Behind a door's window opening, a frame must give the glass a flat bed and hold the posts that clamp it. Datum: centre of the window.

- In front, the frame is joined all round to a 1 mm steel lining, 250 × 300 inside with 18 mm corners. The view must not be narrowed.
- The pane is 274 × 324 × 5 and weighs 1.1 kg. It wears a sponge channel with 3 mm walls that adds 3 mm outside each edge.
- A clamping frame behind is drawn down onto posts 7.1 mm across with M4 threads, leaving 9 mm for glass and sponge. The posts must stand outside the sponge.
- The pane must be replaceable from behind.
- It is painted with the door and used in a dry room. 800 a year.

The sponge only seals if it is pressed evenly, so the bed is one flat frame, laser cut from 1 mm DC01. That matches the lining's thickness for welding, and a flat blank needs no bending.

The opening repeats the lining's 250 × 300 mm with 18 mm corners. The rim is 28 mm wide and makes the outside 306 × 356. Of that, the glass covers 12 mm and the sponge's web 3 mm; the posts stand in what is left.

Six 7.1 mm holes take press-in threaded posts: one at the middle of each long side and two on each short side, 160 apart. They touch the outside of the sponge channel, so they also centre the pane. About 6 mm of rim remains outside each hole. With posts in the frame, the clamping frame can be unscrewed from behind and the glass lifted out.

The model, in build123d:

```python
"""Window seat."""

from build123d import *

THIN = 1
THICK = 3
SIDES = (-1, 1)
WINDOW_W = 250
WINDOW_H = 300
WINDOW_R = 18
PANE_LAP = 12
CHANNEL_WEB = 3
PANE_W = WINDOW_W + 2 * PANE_LAP
PANE_H = WINDOW_H + 2 * PANE_LAP
POST_D = 7.1
POST_PITCH = 160
SEAT_RIM = 28
POST_X, POST_Z = ((size + POST_D) / 2 + CHANNEL_WEB for size in (PANE_W, PANE_H))
POSTS = [(s * POST_X, 0) for s in SIDES] + [(s * POST_PITCH / 2, t * POST_Z) for s in SIDES for t in SIDES]


def pierce(plane, d, points, reach=THICK):
    """Holes through the sheet that lies at the plane."""
    with BuildSketch(plane) as holes:
        with Locations(*points):
            Circle(d / 2)
    extrude(holes.sketch, reach, both=True, mode=Mode.SUBTRACT)


t = THIN
rim = SEAT_RIM
hole = POST_D

with BuildPart() as frame:
    with BuildSketch():
        RectangleRounded(WINDOW_W + 2 * rim, WINDOW_H + 2 * rim, 10)
        RectangleRounded(WINDOW_W, WINDOW_H, WINDOW_R, mode=Mode.SUBTRACT)
    extrude(amount=t)
    pierce(Plane.XY, hole, POSTS)

result = frame.part
```
